The electronics of a walking exoskeleton lie in a shallow tray on the wearer's back. This part closes the tray and carries the switches. Positions are from the tray's middle line and bottom edge, heights from its rim.
- Tray: 180 mm wide, 165 mm high, corner radius 35 mm, wall 3 mm. It has M3 threads, 7 mm deep, at 82 mm either side, 65 and 115 mm up.
- Power switch, on the left side: snaps into a 20 mm hole, 23 mm bezel.
- Stop button, on the right side: 16 mm thread with a ring nut, struck by hand in an emergency.
- Both reach 23 mm inwards.
- A buzzer sits 27 mm to the right, 22 mm up, and must be heard.
- The battery above stands 72 mm out from the rim; stay within that.
- The wearer leans back on chairs. 40 a year, and the switches may still change.

With 40 a year and switches that may change, a mould can't pay, so the cover is printed in PA12 powder as a shell with 2.5 mm walls.

The switches set its depth. The power switch's bezel needs 23 mm of flat side wall. I make the cover 32 mm deep with an 8 mm chamfer round the back, which leaves 24 mm of flat and takes away the edge that would dig into a chair. Both switches sit 12 mm above the rim and 90 mm up. Their holes are 20.2 and 16.2 mm, for the printing's tolerance.

Four bosses, merged with the side walls, take the M3 screws. Each is counterbored to 6 mm above the rim, so a 12 mm screw does instead of a long one, and it reaches 6 mm into the tray's 7 mm thread. Seven 3 mm holes over the buzzer let the sound out.

The model, in CadQuery:

```python
"""Controller cover. x runs to the right from the tray's middle line, y up from a line 50 mm above its bottom edge, z outward from its rim."""

import cadquery as cq

CLEAR = {3: 3.4, 4: 4.5, 5: 5.5, 6: 6.6}
SINK = {3: 6.5, 4: 8, 5: 9.5, 6: 11}
BACK_W = 180
TRAY_BOTTOM = -50
TRAY_TOP = 115
TRAY_R = 35
TRAY_SCREWS = [(x, y) for x in (-82, 82) for y in (15, 65)]
HOOD_H = 32
HOOD_CHAMFER = 8
SHELL = 2.5
SWITCH_Z = 12
SWITCH_Y = 40
ROCKER_D = 20
STOP_D = 16
MAIN_Y = 15
BUZZER = (27, -43)

skin = (
    cq.Workplane("XY", origin=(0, (TRAY_BOTTOM + TRAY_TOP) / 2, 0))
    .rect(BACK_W, TRAY_TOP - TRAY_BOTTOM)
    .extrude(HOOD_H)
    .edges("|Z")
    .fillet(TRAY_R)
    .faces(">Z")
    .edges()
    .chamfer(HOOD_CHAMFER)
)
posts = (
    cq.Workplane("XY")
    .pushPoints([(1.1 * x, y) for x, y in TRAY_SCREWS])
    .slot2D(0.2 * 82 + 10, 10)
    .extrude(HOOD_H)
    .intersect(skin)
)
hood = skin.faces("<Z").shell(-SHELL, kind="intersection").union(posts)

hood = (
    hood.copyWorkplane(cq.Workplane("XY", origin=(0, 0, HOOD_H)))
    .pushPoints(TRAY_SCREWS)
    .cboreHole(CLEAR[3], SINK[3], HOOD_H - 6)
)

rocker = (
    cq.Workplane("YZ", origin=(-BACK_W / 2, SWITCH_Y, SWITCH_Z))
    .circle((ROCKER_D + 0.2) / 2)
    .extrude(SHELL)
)
# stop button
stop = (
    cq.Workplane("YZ", origin=(BACK_W / 2, SWITCH_Y, SWITCH_Z))
    .circle((STOP_D + 0.2) / 2)
    .extrude(-SHELL)
)
hood = hood.cut(rocker).cut(stop)

# sound holes
hood = (
    hood.copyWorkplane(cq.Workplane("XY", origin=(BUZZER[0], MAIN_Y + BUZZER[1], HOOD_H)))
    .pushPoints([(0, 0)])
    .hole(3, SHELL)
    .polarArray(10 / 2, 0, 360, 6)
    .hole(3, SHELL)
)

result = hood
```
